This arm joins a multicopter's cabin to a rotor module and doubles as a front foot. Coordinates are x to the left, y to the rear, z up from the ground, in mm. It starts in a socket at (285, −480, 472) that points outward and 30° down: 60.4 bore, 150 long with a 4 mm lip at its inner end, and M10 bolts running fore and aft at 25 and 125. It must stay straight to 235 along that axis, through the skin's collar. It touches the ground about 860 out. It ends upright under the pivot at (1480, −750, 635), 68 below it, over a 55.6 spigot 60 long with eight M6 radial threads, 15 and 45 down. Two 14.5 mm cables and a 6 mm one run inside. Thrust is 1.6 kN upward. Three a year, outdoors.

One bent tube can leave the socket, dip to the ground and rise to the pivot with no joint. It is 60 mm across to fill the socket, with a 2 mm wall that fits the spigot and leaves 56 mm for the cables.

At the outer socket bolt, 1.6 kN acts about 1.12 m away. That is 1.8 kN m on 5,114 mm³, or 350 MPa. 6061 aluminium would yield, so I use 42CrMo4, bent soft and toughened afterwards to 650 MPa or more. The bolts run fore and aft, so their 10.2 mm holes lie near the neutral axis.

Three bends share a 120 mm radius, twice the diameter, so one mandrel tool makes them all. The first comes 371 mm along the socket's axis, well past the collar. The last leaves 90 mm straight for the spigot. Eight 6.6 mm holes match its threads. A 4 mm hole drains the lowest bend. It lies 858 out, at the lowest point, and points 15° to the rear of straight down, so that the ground doesn't close it; less than 1 mm of water stays. A hole 30 mm further inboard and 30° to the rear would leave about 6 mm, which can rust the 2 mm wall from within.

CAD program (CadQuery, mm):

```python
"""Front left arm."""

import math
import cadquery as cq

SPAR_Y = -480
SOCKET_LIP = 4
SOCKET_BOLTS = (25, 125)
VENT_D = 4
ARM_D, ARM_WALL, ARM_R, ARM_BOLT_HOLE = 60, 2, 120, 10.2
FRONT_SOCKET, FRONT_DROOP, FRONT_ROOT_L = (285, SPAR_Y, 472), 30, 400
FRONT_ELBOW, FRONT_KNEE_Z, FRONT_PIVOT = (828, -545, -10.2), 410, (1480, -750, 635)
FRONT_FOOT = (858, -554)  # where the lowest bend meets the ground
HEAD_UNDER = 68
HEAD_SCREW_AT = (15, 45)
CLEAR = {3: 3.4, 4: 4.5, 5: 5.5, 6: 6.6, 8: 9, 10: 11}


def sin(degrees):
    return math.sin(math.radians(degrees))


def cos(degrees):
    return math.cos(math.radians(degrees))


FRONT_ROOT = cq.Plane(FRONT_SOCKET, (0, 1, 0), (cos(FRONT_DROOP), 0, -sin(FRONT_DROOP)))  # z out along the arm, x along the bolts
ELBOW_DRAIN = cq.Plane(cq.Location((*FRONT_FOOT, ARM_D / 2), (195, 0, 0)))  # at the lowest point, turned just clear of the ground


def arm_corners(root, pivot):
    """Corners of an arm's centre line, from its socket to its head."""
    return [
        root.toWorldCoords((0, 0, SOCKET_LIP)),
        root.toWorldCoords((0, 0, FRONT_ROOT_L)),
        cq.Vector(*FRONT_ELBOW),
        cq.Vector(*pivot[:2], FRONT_KNEE_Z),
        cq.Vector(*pivot) - cq.Vector(0, 0, HEAD_UNDER),
    ]


corners = arm_corners(FRONT_ROOT, FRONT_PIVOT)
path = cq.Workplane(obj=cq.Wire.makePolygon(corners).fillet(ARM_R))
tube = (
    cq.Workplane(cq.Plane(corners[0], normal=corners[1] - corners[0]))
    .circle(ARM_D / 2)
    .circle(ARM_D / 2 - ARM_WALL)
    .sweep(path, transition="transformed")
)

bolts = [FRONT_ROOT.toWorldCoords((0, 0, z)) for z in SOCKET_BOLTS]
socket_holes = (
    cq.Workplane("XZ", origin=(0, SPAR_Y, 0))
    .pushPoints([(p.x, p.z) for p in bolts])
    .circle(ARM_BOLT_HOLE / 2)
    .extrude(ARM_D, both=True)
)
tube = tube.cut(socket_holes)

for plane in ("XZ", "YZ"):
    head_holes = (
        cq.Workplane(plane, origin=corners[-1].toTuple())
        .pushPoints([(0, -down) for down in HEAD_SCREW_AT])  # from the arm's end
        .circle(CLEAR[6] / 2)
        .extrude(ARM_D, both=True)
    )
    tube = tube.cut(head_holes)

drain = (
    cq.Workplane(ELBOW_DRAIN)
    .workplane(offset=ARM_D / 2 + 5)
    .circle(VENT_D / 2)
    .extrude(-ARM_D / 3)
)
result = tube.cut(drain)
```
